- **Purpose:** a second barrier between 230 V wiring and the earthed steel tray at the back of a power strip, should a wire or terminal come loose.
- **Datum:** centre of the tray's inner floor; x along, y across, z towards the wiring.
- **Tray:** 444 x 41 mm inside, inner bend radius 0.75 mm.
- **Opposite frame:** when the case closes, the edges of its lips stop at z = 9.5. Along the long sides they cover y = 18.8 to 20.3 mm on both sides.
- **Earth stud:** flange 8 mm across at x = 205, y = 0. It must stay bare for its washer and lug.
- **Wiring:** terminals come no nearer than z = 10, and the bends of the insulated wires no nearer than about z = 2.5.
- **Conditions:** up to 40 °C in the room, flame-retardant, no mechanical load.
- **Fitting:** by hand, before the lug goes on. 20,000 a year.

Nothing loads this piece, so film is enough: 0.5 mm flame-retardant polycarbonate, cut on a steel-rule die and folded hot into a shallow channel.

It needs no glue or clips. At 442 x 40.8 mm it fills the tray with 0.1 mm a side across and 1 mm at each end. Its two legs stand 9 mm high, just short of the lip edges at 9.5 mm. The legs occupy y = 19.9 to 20.4 mm, under those edges, so the closed case traps the liner with 0.5 mm of play.

The folds have an inside radius of 1.5 mm. The outside radius of 2 mm clears the tray's tighter bend.

A 12 mm hole leaves 2 mm round the stud's flange, so the film cannot creep under the earth washer. The legs' free corners are rounded to 3 mm.

The model, in CadQuery:

```python
"""Liner. Film between the live parts and the rear shell, trapped there by the edges of the front shell's lips.

The origin is the brief's, the centre of the tray's inner floor, but y and z are reversed: z points away from the wiring and the legs run to z = -9.
"""

import cadquery as cq

LENGTH, HEIGHT, DEPTH = 447, 44, 57
SHEET = 1.5
SEAM = 34  # from the front to the rear shell's edge
LIP = 12
REAR_STUD = (205, 0)
LINER_LENGTH, LINER_HOLE, LINER_CORNER, FILM, LINER_R = LENGTH - 5, 12, 3, 0.5, 1.5
LINER_HEIGHT, LINER_LEG = HEIGHT - 2 * SHEET - 0.2, DEPTH - SHEET - SEAM - LIP - 0.5  # it fills the rear shell up to the lips

inside = (
    cq.Workplane("XY", origin=(0, 0, -LINER_LEG))
    .box(LINER_LENGTH, LINER_HEIGHT - 2 * FILM, LINER_LEG - FILM, centered=(True, True, False))
    .edges("|X and >Z")
    .fillet(LINER_R)
)
liner = (
    cq.Workplane("XY", origin=(0, 0, -LINER_LEG))
    .box(LINER_LENGTH, LINER_HEIGHT, LINER_LEG, centered=(True, True, False))
    .edges("|X and >Z")
    .fillet(LINER_R + FILM)
    .cut(inside)
)
liner = liner.edges("|Y").edges("<Z").fillet(LINER_CORNER)
liner = liner.faces(">Z").workplane(origin=(0, 0, 0)).pushPoints([REAR_STUD]).hole(LINER_HOLE)

result = liner
```
